Each quadcopter has two thin receiver antennas that must stand up clear of the frame. Your part is the stalk that holds one; we need 10,000 a year.

Measure from the stalk's lower end. It pushes into a hole 2.1 mm across and about 4 mm deep in a polyethylene canopy, with a 1.2 mm hole below for the wire. The wire is 0.8 mm thick, is fed in from below and reaches 36 mm up. A soft closed cap with a 2.0 mm bore, 11 mm deep, pushes over the top end. Stalk and cap together may stand no more than 54 mm, or the craft won't fit its case. The stalk must not disturb 2.4 GHz reception. In a crash it should bend aside and come back, and neither joint may pull out. No glue, so that a student can replace it.

Nylon passes radio and springs back after bending, and it comes as small extruded tube. So the stalk is cut to length and only its ends are turned.

It is 2.2 mm outside with a 1.2 mm bore, which leaves the 0.8 mm wire 0.2 mm all round. The length is 44 mm: 8 mm more than the wire reaches, so the tip stays protected inside tube and cap.

Both joints are push fits, 0.1 mm tight in the canopy and 0.2 mm in the cap. Each end tapers from 1.9 to 2.2 mm over the first 0.5 mm to start easily. Behind that are two grooves, 0.4 mm wide and 1.9 mm across, at 0.7 and 1.5 mm. The softer canopy and cap close into them and hold without glue. At the grooves the wall is still 0.35 mm, and they lie inside the joint, away from the free length that bends. Both ends are alike, so the tube can't be fitted wrongly.

CAD program (build123d, mm):

```python
"""Antenna tube. Canopy and cap close into the grooves behind its barbs; the rest bends aside under a knock."""

from build123d import *

AERIAL_D = 2.2
AERIAL_BORE = 1.2
AERIAL_L = 44
BARB_ROOT_D, BARB_LEAD, BARB_W, BARB_GROOVES = 1.9, 0.5, 0.4, (0.7, 1.5)  # at both ends of a tube


def turned(profile):
    """A piece turned about z from (radius, height) corners."""
    with BuildPart() as piece:
        with BuildSketch(Plane.XZ):
            Polygon(*profile, align=None)
        revolve(axis=Axis.Z)
    return piece.part


r, root, bore = AERIAL_D / 2, BARB_ROOT_D / 2, AERIAL_BORE / 2
end = [(bore, 0), (root, 0), (r, BARB_LEAD), *(corner for z in BARB_GROOVES for corner in ((r, z), (root, z), (root, z + BARB_W), (r, z + BARB_W)))]

result = turned([*end, *((x, AERIAL_L - z) for x, z in end[::-1])])
```
